Painted sheet and conveyor belts run at 1 m/s over this part, the resilient running face of an unpowered roller, and must leave it unmarked. It surrounds a steel core 44 mm in diameter whose ends lie 130 mm either side of mid-length, each with a true bore of 34.975 to 34.992 mm, 11 mm deep, on the roller's axis; the belt line needs a running diameter of 55 mm within 0.2 mm, and the cover may not project past the core's ends. Expect 1,500 N spread along the face and 200 N endways, dry dusty air at -10 to 60 °C, lots of 100 to 200 making up 2,000 a year, and a tooling budget of 2,000 euros.

Polyurethane of 90 Shore A suits a face that must carry about 5.8 N per mm of length, resist wear and leave no black marks. The tooling budget rules out an injection mould, so the resin is poured round the primed core in an open, upright tube mould and bonds to the steel as it cures.

Core and belt line leave an even wall of (55 − 44) / 2 = 5.5 mm. The casting carries 1 mm of extra stock a side, and the tread is then turned in one cut with the roller located on the core's two end bores, so it runs true to the axis.

The ends are level with the core over a 1.5 mm land. From there a 10° bevel, 4 mm wide, sets the tread back 0.7 mm, so the belt's load stops short of the end of the bond. The remaining tread is 258.6 mm long. Marking is still to be tested on the actual sheet.

The model, in CadQuery:

```python
"""Cover. Polyurethane, 90 Shore A, cast round the core and bevelled at both ends."""

from math import radians, tan
import cadquery as cq

ROLLER_D = 55
LENGTH = 260
END = LENGTH / 2
CORE_D = 44
BEVEL_W = 4  # radial; a flat land stays next to the core
BEVEL_ANGLE = 10
BEVEL_L = BEVEL_W * tan(radians(BEVEL_ANGLE))

cover = (
    cq.Workplane("XZ")
    .polyline([
        (CORE_D / 2, -END),
        (ROLLER_D / 2 - BEVEL_W, -END),
        (ROLLER_D / 2, -END + BEVEL_L),
        (ROLLER_D / 2, END - BEVEL_L),
        (ROLLER_D / 2 - BEVEL_W, END),
        (CORE_D / 2, END),
    ])
    .close()
    .revolve(360, (0, 0, 0), (0, 1, 0))
)

result = cover
```
